Two uprights carry the beam of a pick-and-place unit. Heights are from the shelf that each one stands on.

- Socket: bore 30.04 mm, from 0 to 60 mm. Two M8 set screws press on the upright from one side, at 26 and 47 mm.
- Clamp: a slit block with a 30 mm bore, gripping from 494 to 574 mm. The fitter must be able to slide it along the upright and set it up to 40 mm higher.

When the carriage stops, it pushes the beam sideways with up to 250 N, shared by both uprights at 534 mm. The beam should sway by no more than 1 mm. Indoors, near oiled parts. Quantity: 24 a year.

The bores set the diameter, so what remains is whether the post is solid, how long it is and how it fits.

Each post takes 125 N, 474 mm above its socket. As a free cantilever of solid 30 mm steel it bends by 0.53 mm, and the stress at the socket is 22 MPa. A tube would save weight, but the set screws could dent a thin wall. I use C45, which resists their marks better than mild steel.

Length is 620 mm. With the clamp raised by 40 mm its top is at 614 mm, so it still grips over its full height.

Bright bar needs no turning along its length. At 29.98 mm it slides through both bores before they are tightened. The ends are faced, so the post stands square on the shelf, and chamfered by 1 mm to enter the bores.

CAD program (CadQuery, mm):

```python
"""Post."""

import cadquery as cq

POST_D = 30
POST_L = 620


def bar(d, length):
    """A round bar with chamfered ends."""
    return cq.Workplane("XY").circle(d / 2).extrude(length).edges("%CIRCLE").chamfer(1)


result = bar(POST_D - 0.02, POST_L)
```
